- Holds one lever of a pair of cooking tongs on a robot's finger. The robot puts it on and takes it off by itself, with about 25 N.
- Datum: z from the wrist flange toward the tips; x outward from the hand's centre, fingers shut.
- Finger: x = 8 to 15, 28 mm wide, ending at z = 180. Below z = 140 one edge flares, by 1.7 mm at z = 132. Its inner face has a 20 mm square pad, 3 mm thick, at z = 160, and 4 mm pins at z = 145 and 175, projecting 4 mm. Its back has a pocket, 1.5 deep, 12 wide, from z = 149 to 171.
- Lever: 18 mm wide, swings on a 4 x 40 mm dowel at x = 11, z = 193. Its tip swings out by up to 25°. Shut, its eye reaches out to x = 16, and its arm runs back between the fingers, out to x = 3.5.
- Parked, it hangs on a prong 12 mm high whose inner side is at x = 24. The prong's saddle is 31 mm long and 2 mm deep.
- Finger force: 112 N at the motor's rated torque, up to 156 N at its peak. Steam, washing.
- 60 a year.

It needs a deep pocket, an undercut catch and a fork in one small body. Printed PA12 gives all three without tooling, and it flexes without cracking.

The pocket clears the finger by 0.25 mm all round. Its mouth widens by 2.2 mm on each side over 8 mm, so the robot may arrive slightly off. The inner face is slotted for pad and pins.

A tongue, 27 mm long and 4 mm thick, carries a barb that drops 0.8 mm into the finger's pocket. A gentle ramp lets it on and a 45° face lets it off. Bending it 0.8 mm takes 3 × 1,700 × 64 × 0.8 / 25³ = 17 N, which should give roughly the 25 N pull; to be tested.

Beyond a 3 mm floor, a fork 18.5 mm wide holds the lever. The dowel hole is reamed to 3.95 mm for a tight fit. Its cheeks see up to 156 / (2 × 10.75 × 4) = 1.8 MPa.

A groove in the back, 3.5 mm deep, hangs on the prong; its 30 mm seat centres in the saddle.

The part in FreeCAD (millimetres):

```python
"""Tong sleeve. Open toward the pad. The groove in its back takes a dock's prong, which holds it while the finger goes in or is pulled out with some 25 N."""

import FreeCAD as App
import Part
from FreeCAD import Vector

FINGER_IN = 8
FINGER_T, FINGER_W, FINGER_END, PAD, FINGER_POCKET = 7, 28, 180, (3, 20, 20), (1.5, 12, 22)
KEY_D = 4
KEY_PITCH = 30
BLOCK_H = 40
TURNER_BLOCK_W = 30
BOSS_W = 47
FINGER_BACK, PAD_Z = FINGER_IN + FINGER_T, FINGER_END - BLOCK_H / 2
SLEEVE_IN, SLEEVE_OUT, SLEEVE_W, SLEEVE_Z, SLEEVE_END, SLEEVE_GROOVE_Z = 4.5, 27, 44, 132, 206, 175
SLEEVE_PLAY, SLEEVE_FLOOR, FUNNEL, FORK_X, PIVOT_TIGHT = 0.25, 3, (2.2, 8), 18, 0.05
CATCH, CATCH_GAP, BARB, BARB_W = (4, 12, 27), 1.2, 0.8, 7
LEVER_W = 18
PIVOT_X = 11
PIVOT_Z = 193
PIVOT_D = 4
PRONG = (8, 12, 54)
SADDLE_DEPTH = 2


def block(x, z, t, w, h):
    """A box from x and z up, centred across the sleeve."""
    return Part.makeBox(t, w, h, Vector(x, -w / 2, z))


def polygon(points):
    """A closed wire through the points."""
    return Part.makePolygon(points + points[:1])


def mouth(z, t, w):
    """A rectangle around the finger's axis at height z."""
    x = FINGER_IN + FINGER_T / 2
    return polygon([Vector(x - t / 2, -w / 2, z), Vector(x + t / 2, -w / 2, z), Vector(x + t / 2, w / 2, z), Vector(x - t / 2, w / 2, z)])


half, wall = SLEEVE_W / 2, FINGER_BACK + SLEEVE_PLAY
way_t, way_w, edge = FINGER_T + 2 * SLEEVE_PLAY, FINGER_W + 2 * SLEEVE_PLAY, PAD_Z + FINGER_POCKET[2] / 2
seat, top, bottom = TURNER_BLOCK_W / 2, SLEEVE_GROOVE_Z, SLEEVE_GROOVE_Z + PRONG[1] + 2 * SLEEVE_PLAY
groove = [(-half, top - SADDLE_DEPTH), (-seat - SADDLE_DEPTH, top - SADDLE_DEPTH), (-seat, top), (seat, top), (seat + SADDLE_DEPTH, top - SADDLE_DEPTH), (half, top - SADDLE_DEPTH), (half, bottom), (-half, bottom)]
barb = [(wall, edge - 5), (wall, edge + SLEEVE_PLAY), (FINGER_BACK - BARB, edge - BARB), (FINGER_BACK - BARB, edge - 2)]

piece = block(SLEEVE_IN, SLEEVE_Z, SLEEVE_OUT - SLEEVE_IN, SLEEVE_W, SLEEVE_END - SLEEVE_Z)
for z, radius in ((SLEEVE_Z, 2), (SLEEVE_END, 6)):
    corners = [e for e in piece.Edges if e.BoundBox.XLength > 1 and abs(e.CenterOfMass.z - z) < 0.01]
    piece = piece.makeFillet(radius, corners)

groove_face = Part.Face(polygon([Vector(BOSS_W / 2, y, z) for y, z in groove]))
piece = piece.cut(groove_face.extrude(Vector(SLEEVE_OUT, 0, 0)))

funnel = Part.makeLoft([mouth(SLEEVE_Z, way_t + 2 * FUNNEL[0], way_w + 2 * FUNNEL[0]), mouth(SLEEVE_Z + FUNNEL[1], way_t, way_w)], True)
piece = piece.cut(funnel)
piece = piece.cut(block(wall - way_t, SLEEVE_Z, way_t, way_w, FINGER_END - SLEEVE_Z))
for width, end in ((PAD[1], PAD_Z + PAD[2] / 2), (KEY_D, PAD_Z + (KEY_PITCH + KEY_D) / 2)):
    piece = piece.cut(block(FINGER_IN / 2, SLEEVE_Z, FINGER_IN, width + 2 * SLEEVE_PLAY, end + 2 * SLEEVE_PLAY - SLEEVE_Z))

catch_z = edge + 1 - CATCH[2]
piece = piece.cut(block(wall, catch_z, CATCH[0] + CATCH_GAP, CATCH[1] + 2 * CATCH_GAP, CATCH[2] + CATCH_GAP))
piece = piece.fuse(block(wall, catch_z, *CATCH)).removeSplitter()
barb_face = Part.Face(polygon([Vector(x, -BARB_W / 2, z) for x, z in barb]))
piece = piece.fuse(barb_face.extrude(Vector(0, BARB_W, 0))).removeSplitter()

fork_h = SLEEVE_END - FINGER_END - SLEEVE_FLOOR
piece = piece.cut(block(-FORK_X, SLEEVE_END - fork_h, 2 * FORK_X, LEVER_W + 2 * SLEEVE_PLAY, fork_h))
piece = piece.cut(Part.makeCylinder((PIVOT_D - PIVOT_TIGHT) / 2, SLEEVE_W, Vector(PIVOT_X, -half, PIVOT_Z), Vector(0, 1, 0)))

result = piece.removeSplitter()
Part.show(result)
```
